- The hinge shaft on which an animatronic figure's torso nods, 15° in all, 8 times a minute.
- Datum: the inner face of fork plate A. Plate A is 7.94 thick, with a bore of 18 H7. Plate B lies from 212 to 220 mm, with a bore of 25 H7. Both belong to the torso, and the shaft turns with them.
- Two fixed pillow blocks of 25 bore have their centres at 29.5 and 182.5 mm.
- The shaft goes in from outside plate B, once torso and bearings are in line. It must come out again for repair.
- Load: up to 2.7 kN across the shaft at plate B, less at A.
- Outdoors, under a skin; 30 a year.

The load bends the shaft between plate B and the near bearing: 2.7 kN x 33.5 mm = 90 N m. On 25 mm diameter that is 59 MPa, easy for C45. I turn it from one-inch bar and grind it to 24.98 mm, so that it slides through plate B and both bearings.

At the far end a pilot of 17.9 mm enters plate A, and the shoulder behind it lands on the plate's inner face. The pilot is 7.4 mm long, half a millimetre short of the outer face. An M10 bolt with a large washer therefore clamps the plate against the shoulder, and does not bottom on the shaft. The thread is 22 mm deep.

Only one end is fixed lengthwise, so the fork's welded width need not be exact. The other end stands 3 mm out of plate B. Chamfers of 0.8 mm lead the shaft through the bores.

CAD program (FreeCAD, mm):

```python
"""Nod shaft."""

import FreeCAD as App
import Part
from FreeCAD import Vector

THICK = 7.94
PITCH = {4: 0.7, 6: 1, 8: 1.25, 10: 1.5, 12: 1.75}
HIP_Y = 110
MAIN_SHAFT_D, PILOT_D, PILOT_PLAY = 25, 18, 0.1
SHAFT_TAP, SHAFT_TAP_DEPTH, SHAFT_DRILL_DEPTH = 10, 22, 27
SHAFT_SPARE, DRAW = 3, 0.5  # the free end stands out so far; a bolted end stops so far short of its washer
MAIN_SHAFT_PLAY = 0.02
CHAMFER = 0.8
DRILL_POINT = 0.3

seat = THICK

length, end = 2 * HIP_Y + SHAFT_SPARE, -round(seat - DRAW, 1)
core, pilot, outside = (SHAFT_TAP - PITCH[SHAFT_TAP]) / 2, (PILOT_D - PILOT_PLAY) / 2, (MAIN_SHAFT_D - MAIN_SHAFT_PLAY) / 2
hole = [(0, SHAFT_DRILL_DEPTH + 2 * DRILL_POINT * core), (core, SHAFT_DRILL_DEPTH), (core, SHAFT_TAP_DEPTH), (SHAFT_TAP / 2, SHAFT_TAP_DEPTH), (SHAFT_TAP / 2, 0)]
steps = [(pilot - CHAMFER, end), (pilot, end + CHAMFER), (pilot, 0), (outside - CHAMFER, 0), (outside, CHAMFER), (outside, length - CHAMFER), (outside - CHAMFER, length)]

points = [Vector(r, 0, end + depth) for r, depth in hole]
points += [Vector(r, 0, z) for r, z in steps]
points.append(Vector(0, 0, length))
profile = Part.Face(Part.makePolygon(points + points[:1]))
shaft = profile.revolve(Vector(0, 0, 0), Vector(0, 0, 1), 360)

result = shaft
Part.show(result)
```
